Background: the cables of a welding robot branch inside its cast aluminium elbow, behind a hand hole. This piece closes the hole and carries the branch connector and a cable gland, so that both come out with it.

Requirements, from the hole's centre (x along the forearm, y across):

- Hole 96 × 60 mm, in a flat machined face about 120 × 84 mm with 14 mm corners.
- Six M4 threads in that face, at (±51, ±33) and (0, ±36).
- A rubber gasket lies between, squeezed to 1 mm; IP54.
- Connector: metal frame, 16 × 52 mm, centred at (−27, 0), with M4 threads at y = ±18.
- Gland: M32, centred at (24, 0), thread 12 mm long, with a lock nut 7 mm thick.
- The connector's frame must be earthed to the elbow through this piece.
- Hand loads only. 400 a year.

The piece is flat and has only round holes, so it is laser-cut from sheet. No tool is needed for 400 a year.

Thickness is set from both sides. The gland's 12 mm thread must pass the sheet and fill a 7 mm nut, which allows 5 mm at most. The gasket wants a stiff plate between screws up to 66 mm apart. A 4 mm sheet suits both.

The outline is 120 × 84 mm with 14 mm corners, to match the machined face. The eight M4 holes are 4.5 mm, and the gland's hole is 32.3 mm.

The gasket insulates the cover from the elbow, so earth current has to pass from the connector's frame into the sheet and on through the six cover screws. Paint or anodising would break that path. The cover is therefore bare 6061-T6, which resists corrosion indoors without a coating. Tumbling takes the burrs off edges that a hand meets.

The part in FreeCAD (millimetres):

```python
"""Hatch cover."""

import FreeCAD as App
import Part
from FreeCAD import Vector

CLEAR = {3: 3.4, 4: 4.5, 5: 5.5, 6: 6.6, 8: 9, 10: 11, 16: 18}


def grid(xs, ys):
    return [(x, y) for x in xs for y in ys]


def oblong(x0, x1, y0, y1, r):
    """A flat face with rounded corners."""
    up = Vector(0, 0, 1)
    return Part.Face(Part.Wire([
        Part.makeLine(Vector(x0 + r, y0, 0), Vector(x1 - r, y0, 0)),
        Part.makeCircle(r, Vector(x1 - r, y0 + r, 0), up, 270, 360),
        Part.makeLine(Vector(x1, y0 + r, 0), Vector(x1, y1 - r, 0)),
        Part.makeCircle(r, Vector(x1 - r, y1 - r, 0), up, 0, 90),
        Part.makeLine(Vector(x1 - r, y1, 0), Vector(x0 + r, y1, 0)),
        Part.makeCircle(r, Vector(x0 + r, y1 - r, 0), up, 90, 180),
        Part.makeLine(Vector(x0, y1 - r, 0), Vector(x0, y0 + r, 0)),
        Part.makeCircle(r, Vector(x0 + r, y0 + r, 0), up, 180, 270),
    ]))


HATCH = oblong(-60, 60, -42, 42, 14)
HATCH_SCREWS = [*grid((-51, 51), (-33, 33)), (0, -36), (0, 36)]


def sheet(rim, thick, holes):
    """A flat blank with round holes (x, y, d)."""
    blank = rim.extrude(Vector(0, 0, thick))
    return blank.cut([Part.makeCylinder(d / 2, thick, Vector(x, y, 0)) for x, y, d in holes])


def sized(points, d):
    return [(x, y, d) for x, y in points]


HATCH_T = 4
LEAD_GLAND_AT = (24, 0)
BRANCH_AT = -27
BRANCH_SCREWS = grid((BRANCH_AT,), (-18, 18))
HATCH_COVER = (HATCH, HATCH_T, [*sized(HATCH_SCREWS + BRANCH_SCREWS, CLEAR[4]), (*LEAD_GLAND_AT, 32.3)])

result = sheet(*HATCH_COVER)
Part.show(result)
```
